A basin of disinfectant is turned into fog, and a fan at its rear blows the fog up through the tank above. Design the basin's cover.

Take z = 0 at the basin's rim, y forward. The basin is 224 × 194 inside at the rim and tapers by 1.5° a side. Its flange is 264 × 234, with screw holes at (±127, ±55) and (±64, ±112). A 3 mm foam seal lies in a 2 mm groove round the rim and pushes up. A steel shelf with a 106 mm central hole clamps the cover at z = 3.

The tank's floor is at z = 7, with a 66 mm passage on the axis. A foam ring, 61 × 102 × 10, must seal there. The liquid stands at z = −109. A weir at y = −72 rises to z = −59, and air comes over it. Condensate must return to the basin. 1,000 a year.

PP stands up to disinfectant and moulds the plate, walls and spout in one piece.

Air that came over the weir would go straight up the outlet and leave the fog behind. A baffle at y = −48 therefore hangs 84 mm down, to 25 mm above the liquid, and sends the air across its surface. It is 218 mm long, just inside the tapering basin. With a 40 mm rib at y = 62 it also stiffens the 3 mm plate against the squeezed foam ring under the tank, which pushes the plate's middle down. The rim seal's push goes straight into the shelf.

A round well, 105 mm across and 3 mm deep, takes the foam ring. Its floor is at z = 0, so the ring is squeezed from 10 to 7 mm. Inside it a spigot about 64 mm across rises to z = 20, which centres the tank's passage and carries the fog past the joint. Two 8 mm slots in the spigot let condensate run back. Eight 4.5 mm holes pass the screws.

The part in FreeCAD (millimetres):

```python
"""Basin lid. Its baffle turns the fan's air down over the liquid, and with the rib bears the gasket's push; its spigot centres the tank."""

import math

import FreeCAD as App
import Part
from FreeCAD import Vector

WALL = 3
M4_CLEAR = 4.5
RISER_D = 62
BASIN = (230, 200)
BASIN_R = 25
BASIN_FLANGE = 17
LID_SPIGOT = 20
BAFFLE_Y = -48
BAFFLE_H = 84
RIB_Y = 62
RIB_H = 40
WELL_D, WELL_DEEP = 105, 3  # in the basin's lid, for the lower riser gasket


def four(x, y):
    return [(x, y), (-x, y), (-x, -y), (x, -y)]


BASIN_SCREWS = [*four(127, 55), *four(64, 112)]


def cone(d0, d1, z0, z1):
    return Part.makeCone(d0 / 2, d1 / 2, z1 - z0, Vector(0, 0, z0))


def rounded(width, length, radius, z=0):
    centres = four(width / 2 - radius, length / 2 - radius)
    arcs = [
        Part.makeCircle(radius, Vector(x, y, z), Vector(0, 0, 1), 90 * i, 90 * i + 90)
        for i, (x, y) in enumerate(centres)
    ]
    edges = []
    for i, arc in enumerate(arcs):
        following = arcs[(i + 1) % 4]
        edges += [arc, Part.makeLine(arc.Vertexes[-1].Point, following.Vertexes[0].Point)]
    return Part.Wire(edges)


def slab(width, length, radius, start, end, draft):
    """A rounded outline extruded up or down from start, narrowing by draft."""
    inset = abs(end - start) * math.tan(math.radians(draft))
    near = rounded(width, length, radius, start)
    far = rounded(width - 2 * inset, length - 2 * inset, radius - inset, end)
    return Part.makeLoft([near, far], True, True)


def basin_outline(grow=0.0):
    return rounded(BASIN[0] + 2 * grow, BASIN[1] + 2 * grow, BASIN_R + grow)


floor = WALL - WELL_DEEP
lid = Part.Face(basin_outline(BASIN_FLANGE)).extrude(Vector(0, 0, WALL))
lid = lid.fuse(cone(WELL_D + 4.6, WELL_D + 5, -WELL_DEEP, 0)).removeSplitter()
for y, deep in ((BAFFLE_Y, BAFFLE_H), (RIB_Y, RIB_H)):
    wall = slab(BASIN[0] - 12, 3, 1.2, 0, -deep, 0.55)
    lid = lid.fuse(wall.translated(Vector(0, y, 0))).removeSplitter()
lid = lid.cut(cone(WELL_D - 0.4, WELL_D, floor, WALL))
lid = lid.fuse(cone(RISER_D + 2, RISER_D + 1.2, floor, LID_SPIGOT)).removeSplitter()
lid = lid.cut(cone(RISER_D - 3.8, RISER_D - 2.8, -WELL_DEEP, LID_SPIGOT))
lid = lid.cut(slab(8, RISER_D + 10, 1, LID_SPIGOT + 1, WALL, 2))  # condensate runs back through these slots
for x, y in BASIN_SCREWS:
    lid = lid.cut(Part.makeCylinder(M4_CLEAR / 2, WALL, Vector(x, y, 0)))

result = lid.removeSplitter()
Part.show(result)
```
